We need a panel that closes the cable window of a cast robot base and carries all its connections. Take the window's centre as datum.

The casting has a recess 330 wide and 194 high round a window 264 x 130. Its floor is upright but the wall outside leans in by 1 degree, so it is 17 deep at the bottom and 13.5 at the top. Four M6 threads lie in the recess floor at ±148 across and ±80 up.

Eleven connectors go in: eight for motors, two for signals, one for air. Each has an M20 x 1.5 thread 14 long and a collar of up to 31 across, and plugs are pushed in and pulled by hand. Inside, one earth wire ends in an M6 ring terminal and must have bare metal contact. Slurry may splash the outside. Two panels a year.

Eleven round holes in a flat panel make this a laser-cut plate, in S235. It is 6 mm thick, so each M20 x 1.5 thread gets four turns in the plate itself and no nuts are needed behind it.

At 322 x 186 it lies in the recess with 4 mm of room all round. The connectors stand in two rows, six above and five below, at 44 mm pitch. That leaves 13 mm between the 31 mm collars for fingers. The rows are 46 apart and staggered by half a pitch.

Both rows, at +28 and -18, fall inside the window. So does the M6 earth thread, 50 below centre, where the terminal lies on the inner face. Four 6.6 holes meet the casting's threads. The outline is broken by 0.4 because hands work here.

The plate is painted against the slurry. The paint is kept off round the earth thread on the inner face, and under the four screw heads, through which the casting is earthed. Screwed down dry, the plate would let slurry creep along the recess floor to the backs of the connectors. So it is set on a bead of sealant that runs round the window, inside the four screws, where the plate laps the floor by at least 28 mm. The sealant is of a kind that stays soft, so that the plate comes off again, and the screws carry the earth past it.

The part in CadQuery (millimetres):

```python
"""Socket plate. The window's centre lies at x = -418, y = 0, z = 160, on the plate's inner face; z is up, and the outside looks toward -x."""

import cadquery as cq

EDGE_BREAK = 0.4
SOCKET_X = -418
SOCKET_Z = 160
SOCKET_ROWS, SOCKET_PITCH = {28: ("slew", "elbow", "roll", "bend", "flange", "lift"), -18: ("spin", "air", "signals", "orbit", "switches")}, 44
SOCKETS = {use: ((k - (len(row) - 1) / 2) * SOCKET_PITCH, SOCKET_Z + z) for z, row in SOCKET_ROWS.items() for k, use in enumerate(row)}
SOCKET_THREAD = 20  # with a pitch of 1.5
SOCKET_BOLTS = [(y, SOCKET_Z + z) for y in (-148, 148) for z in (-80, 80)]
BOLT_HOLE = 6.6  # clearance for M6
THICKNESS = 6
EARTH_THREAD = 6
EARTH_AT = (-20, SOCKET_Z - 50)


def make_socket_plate():
    # it is set on a bead of soft sealant round the window, inside the four screws
    return (
        cq.Workplane("YZ", origin=(SOCKET_X, 0, 0))
        .moveTo(0, SOCKET_Z)
        .rect(2 * 161, 2 * 93)
        .extrude(-THICKNESS)
        .edges("|X")
        .fillet(6)
        .faces("<X or >X")
        .edges()
        .chamfer(EDGE_BREAK)
        .pushPoints(SOCKET_BOLTS)
        .hole(BOLT_HOLE)
        .pushPoints(list(SOCKETS.values()))
        .hole(SOCKET_THREAD)  # threads for the sockets
        .pushPoints([EARTH_AT])
        .hole(EARTH_THREAD)
    )


result = make_socket_plate()
```
